The front shell of a toy robot's right thigh closes round a leg bar that carries the walking loads. Heights are above the floor; other sizes run from the leg's centre line.
- Bar: 3 mm thick, its faces 6.7 and 3.7 inward, 9 wide at the knee. A brace on it reaches 1.3 outward.
- Bar's hip hub: axis at 125 high, 8.6 mm across at the bar, tapering to 8.3 at its end, 6 outward. Above it the bar, 13 wide, runs on up into the torso.
- Pelvis: 10.3 inward at 120 high, 9 at 125, 5.7 at 130.
- Hip boss: 8 mm across at 125 high, stands out of the pelvis and ends 6.9 inward.
- Parallel link: runs 11 behind the hip's axis, in the rear shell; its hub, at 120 high, reaches 1.8 outward.
- Shin: a saddle with its floor at 65.9, and cheeks 16.3 to each side up to 72.5.
- Knee guard: flat back, 11 forward, with 1.85 mm bores on the centre line at 83.5 and 99.
- Rear shell: 4 mm sockets with screw holes, 5.5 outward at 113.5 and 90.
- It must swing with the bar without rattling, and bear a child's grip. 100,000 a year.

Since the bar carries the leg, this shell only has to follow it. It holds on at two places. A rib near the hip has a half-round seat, 8.8 mm across, for the hub, and the bottom wall has a slot 3.2 mm wide and 4.6 deep for the bar. From 120 high upward the inner side is open, for the hip boss and for the bar where it leaves for the torso.

With a plain seat and slot the shell would rattle: the hub has tapered to 8.4 mm at the rib, which leaves 0.4 mm of play in the seat, and the bar has 0.2 mm each way in the slot. Crush ribs take this up: 0.5 mm high at the seat's deepest point, and 0.3 mm high on the outward side and on the end of the slot. Each stands 0.1 mm higher than the play, so that it still bites when the mouldings vary a little. The one on the slot's side begins with a ramp, so that the bar slides in without catching.

The front is cut flat at 11 mm for the knee guard, with two 2.5 mm holes, so the guard is screwed on from inside and no head shows. Both closing bosses stand 5.5 mm outward, because the bar and its brace fill the inner side. They carry spigots for the rear shell's sockets.

Discs at the knee stand out to 16 mm, just inside the shin's cheeks. Black ABS with 2 mm walls, 1.6 behind the knee guard, stands a hard squeeze, and the injection mould opens straight forward.

The model, in CadQuery:

```python
"""Right thigh front."""

from math import cos, hypot, radians, sin, tan
import cadquery as cq


def box(u0, u1, v0, v1):
    return [(u0, v0), (u1, v0), (u1, v1), (u0, v1)]


def both(points):
    """The whole of a symmetric outline from its +x half."""
    return [*points, *((-x, z) for x, z in reversed(points) if x)]


SIDES = (1, -1)  # the robot's left, its right
WALL = 1.6
LEG_WALL = 2
RIB = 1.1
DRAFT, RIB_DRAFT, BOSS_DRAFT = 1, 0.6, 0.55
SLIP, RUN = 0.1, 0.2  # room a side between shells, and between pieces that move
LEAD_IN = 0.4  # at 45 degrees, on the mouths of bores, seats and slots
DEEP = 36  # beyond every shell's depth
SECTIONS = 20
PILOT_D, CLEAR_D, BOSS_D = 1.85, 2.5, 4.6
SPIGOT_D = 3.8
SPIGOT_H = 1.3
SPIGOT_LEAD = 0.3
HIP_Z = 125
THIGH = ((66, -13, 13, 14, 4.2), (72, -13.7, 13.7, 15, 4.2), (86, -14, 14, 16.5, 4.2), (96, -13.2, 13.6, 17, 4), (103, -10.5, 12.8, 17, 3.8),
         (110, -9.7, 13.3, 17, 3.6), (118, -9.4, 13.6, 17, 3.5), (125, -7.8, 13.6, 15.5, 3.4), (130, -4.3, 12.7, 12, 3.2), (132.5, -0.8, 10.5, 8, 3),
         (134, 2.5, 7, 3.5, 2.6))
THIGH_SCREWS = ((5.5, 113.5, 13), (5.5, 90, 8.5))
KNEE_Z, KNEE_DISC = 78, ((13, 0), (13, 8.3), (15.3, 8.3), (15.4, 5.6), (15.8, 5), (16, 0))
KNEE_SEAT_Y = -11
KNEE_SEAT = both([(20, 60), (20, 102), (9.8, 106.6), (6, 109.2), (2.5, 110)])
KNEE_SCREWS_Z = (83.5, 99)
SADDLE_Z = THIGH[0][0] - SLIP
BAR_X = -6.7
BAR_T = 3
BAR_W = 9
BAR_HIP_W = 13
HIP_HUB_D = 8.6
HIP_HUB_END = 6
LINK_HUB_END = 1.8
THIGH_RIB_X = LINK_HUB_END + RUN + SLIP
HIP_BOSS_D = 8
SEAT_CRUSH, SLOT_CRUSH, CRUSH_W = 0.5, 0.3, 0.5  # heights of the crush ribs, 0.1 more than the play on the hub and on the bar, and their width


def blend(rows, z):
    """The row at height z, on curves that pass through all rows and never overshoot them."""
    z = min(max(z, rows[0][0]), rows[-1][0])
    rates = [[(v - u) / (b[0] - a[0]) for u, v in zip(a, b)] for a, b in zip(rows, rows[1:])]
    slopes = [rates[0], *([2 * p * q / (p + q) if p * q > 0 else 0 for p, q in zip(a, b)] for a, b in zip(rates, rates[1:])), rates[-1]]
    k = max(i for i in range(len(rows) - 1) if rows[i][0] <= z)
    h = rows[k + 1][0] - rows[k][0]
    t = (z - rows[k][0]) / h
    return [(1 + 2 * t) * (1 - t) ** 2 * a + t * (1 - t) ** 2 * h * p + t * t * (3 - 2 * t) * b + t * t * (t - 1) * h * q
            for a, b, p, q in zip(rows[k], rows[k + 1], slopes[k], slopes[k + 1])]


def hull(rows, grow=0):
    """The front half of a lofted body, drafted from the plane y = 0 and offset by grow.
    A row is (z, x0, x1, depth, fullness: 2 is an ellipse, 5 nearly square). A room (grow < 0) runs on past the plane."""
    low, high, past = rows[0][0] - grow, rows[-1][0] + grow, 0.3 if grow < 0 else 0
    reach = [(grow * sin(radians(a)), grow * cos(radians(a))) for a in range(-90, 91, 15)]
    outward, inward = (max, min) if grow > 0 else (min, max)
    fine = []
    for z in (low + (high - low) * k / 120 for k in range(121)):
        near = [(blend(rows, z + dz), out) for dz, out in reach]
        fine.append((z, inward(r[1] - out for r, out in near), outward(r[2] + out for r, out in near), outward(r[3] + out for r, out in near), blend(rows, z)[4]))
    steps = [hypot(b[0] - a[0], max(abs(v - u) for u, v in zip(a[1:4], b[1:4]))) for a, b in zip(fine, fine[1:])]
    run = [0]
    for step in steps:
        run.append(run[-1] + step)
    sections = []
    for i in range(SECTIONS):
        s = run[-1] * i / (SECTIONS - 1)
        k = min(sum(r <= s for r in run) - 1, len(steps) - 1)
        z, x0, x1, depth, n = (u + (v - u) * (s - run[k]) / steps[k] for u, v in zip(fine[k], fine[k + 1]))
        full, depth = (8 * 2 ** (-1 / n) - 4) / 3, depth + past
        lean = tan(radians(DRAFT)) * depth * full * min(steps[k] / (fine[1][0] - fine[0][0]), 3)
        tilt = tan(radians(DRAFT)) * (1 - 2 * i / (SECTIONS - 1)) ** 5
        mid, half = (x0 + x1) / 2, (x1 - x0) / 2
        poles = [(half, 0), (half - lean, full * depth), (full * (half - lean), depth)]
        poles += [(-x, d) for x, d in reversed(poles)]
        p = [cq.Vector(mid + x, past - d, z + tilt * d) for x, d in poles]
        curve = cq.Edge.makeSpline(
            [p[0], (p[2] + p[3]) * 0.5, p[5]],
            tangents=[(p[1] - p[0]) * 6, (p[3] - p[2]) * 3, (p[5] - p[4]) * 6],
            parameters=[0, 0.5, 1],
            scale=False,
        )
        sections.append(cq.Wire.assembleEdges([curve]))
    skin = cq.Workplane(obj=cq.Solid.makeLoft(sections)).faces("%BSPLINE").val()
    rims = sorted(skin.Edges(), key=lambda e: -e.positionAt(0.5).y)
    ends = [cq.Edge.makeLine(e.startPoint(), e.endPoint()) for e in rims[2:]]
    loops = [[*rims[:2], *ends], *([e, line] for e, line in zip(rims[2:], ends))]
    faces = [skin, *(cq.Face.makeFromWires(cq.Wire.assembleEdges(loop)) for loop in loops)]
    return cq.Workplane(obj=cq.Solid.makeSolid(cq.Shell.makeShell(faces)))


def outline(points, y, grow=0):
    """A closed wire at depth y through corners (x, z), offset outward by grow."""
    following = points[1:] + points[:1]
    turn = 1 if sum(a[0] * b[1] - a[1] * b[0] for a, b in zip(points, following)) > 0 else -1
    normals = []
    for (x0, z0), (x1, z1) in zip(points, following):
        length = hypot(x1 - x0, z1 - z0)
        normals.append((turn * (z1 - z0) / length, turn * (x0 - x1) / length))
    corners = []
    for k, (x, z) in enumerate(points):
        (a, b), (c, d) = normals[k - 1], normals[k]
        reach = grow / (1 + a * c + b * d)
        corners.append(cq.Vector(x + (a + c) * reach, y, z + (b + d) * reach))
    return cq.Wire.makePolygon(corners, close=True)


def prism(points, start, end, grow=0, draft=RIB_DRAFT):
    """An outline drawn along y from start to end; it tapers by draft, or flares if that is negative."""
    taper = abs(end - start) * tan(radians(draft))
    return cq.Solid.makeLoft([outline(points, start, grow), outline(points, end, grow - taper)], True)


def post(x, z, d, start, end, draft=RIB_DRAFT):
    """A round boss or core pin along y, d across at start."""
    length = abs(end - start)
    foot = cq.Location(cq.Plane((x, start, z), (0.6, 0, 0.8), (0, 1 if end > start else -1, 0)))
    if draft:
        return cq.Solid.makeCone(d / 2, d / 2 - length * tan(radians(draft)), length).moved(foot)
    return cq.Solid.makeCylinder(d / 2, length).moved(foot)


def pilot(x, z, start, end):
    return post(x, z, PILOT_D, start, end, BOSS_DRAFT)


def flare(points):
    """The lead-in of a seat or slot that opens at the parting."""
    return prism(points, SLIP, -(LEAD_IN + SLIP), LEAD_IN + SLIP, 45)


def rib(points, start=-1):
    """A rib that stands on a shell's inside and ends at the depth start."""
    return prism(points, -start, -DEEP, draft=-RIB_DRAFT)


def half_round(profile, z):
    """The front half of a hub about a cross axis at height z; profile: (x, radius)."""
    return cq.Workplane("XZ", origin=(0, 0, z)).polyline(profile).close().revolve(180, (0, 0, 0), (1, 0, 0))


def spigot(x, z):
    """Its pointed end finds the socket, and the cone at its root seats in the socket's mouth."""
    return (
        cq.Workplane(obj=post(x, z, SPIGOT_D, 0, SPIGOT_H, 0))
        .union(post(x, z, BOSS_D, 0, 2 * SPIGOT_LEAD, 45))
        .faces(">Y").edges().chamfer(SPIGOT_LEAD)
        .cut(pilot(x, z, 2, -1))
    )


bar = (BAR_X - SLIP, BAR_X + BAR_T + SLIP)
grip = box(*bar, SADDLE_Z - 1, SADDLE_Z + 3)

outside = hull(THIGH)
for s in SIDES:
    outside = outside.union(half_round([(s * x, r) for x, r in KNEE_DISC], KNEE_Z))
outside = outside.cut(prism(KNEE_SEAT, KNEE_SEAT_Y, -DEEP, draft=-DRAFT))

inside = hull(THIGH, -LEG_WALL).cut(prism(KNEE_SEAT, KNEE_SEAT_Y + WALL, -DEEP, WALL, -DRAFT))
for z in KNEE_SCREWS_Z:
    inside = inside.union(post(0, z, CLEAR_D, KNEE_SEAT_Y + 2, KNEE_SEAT_Y - 1, 0))
inside = inside.cut(rib(box(THIGH_RIB_X, THIGH_RIB_X + RIB, HIP_Z - 6.8, HIP_Z + 12)))  # seat on the bar's hub

# The seat of a journal that lies across the parting, and its lead-in
seat_d, seat_start = HIP_HUB_D + 2 * SLIP, BAR_X + 1
seat = cq.Workplane("YZ", origin=(seat_start, 0, HIP_Z)).circle(seat_d / 2).extrude(HIP_HUB_END - seat_start)
inside = (
    inside.union(seat)
    .union(flare(box(seat_start + LEAD_IN, HIP_HUB_END - LEAD_IN, HIP_Z - seat_d / 2, HIP_Z + seat_d / 2)))
    .union(prism(grip, 1, -(BAR_W / 2 + SLIP), draft=0))
    .union(flare(grip))
    .union(prism(box(-15, bar[1] + RUN, HIP_Z - HIP_BOSS_D / 2 - 1, HIP_Z + 12), 1, -(BAR_HIP_W / 2 + 0.5), draft=DRAFT))  # the bar's arm leaves here
)

# crush ribs: in the hub's seat, on the slot's end, and with a ramp on the slot's outward side
low, end, wall = THIGH[0][0] + LEG_WALL / 2, BAR_W / 2 + SLIP, bar[1]
for x, z, top in ((THIGH_RIB_X + RIB / 2, HIP_Z, HIP_HUB_D / 2 + SLIP - SEAT_CRUSH), (BAR_X + BAR_T / 2, low, end - SLOT_CRUSH)):
    inside = inside.cut(rib(box(x - RIB / 2, x + RIB / 2, z - CRUSH_W / 2, z + CRUSH_W / 2), top))
ramp = [(wall + SLIP, -1), (wall - SLOT_CRUSH, -3), (wall - SLOT_CRUSH, -end - SLIP), (wall + SLIP, -end - SLIP)]
inside = inside.cut(cq.Workplane("XY", origin=(0, 0, low - CRUSH_W / 2)).polyline(ramp).close().extrude(CRUSH_W))

# screw bosses, each with a pilot hole and a spigot; screws: (x, z, depth of the pilot)
for x, z, deep in THIGH_SCREWS:
    inside = inside.cut(post(x, z, BOSS_D, 1, -DEEP, -BOSS_DRAFT))
for x, z, deep in THIGH_SCREWS:
    inside = inside.union(pilot(x, z, 2, -deep))

piece = outside.cut(inside)
for x, z, deep in THIGH_SCREWS:
    piece = piece.union(spigot(x, z))

result = piece.mirror("YZ")
```
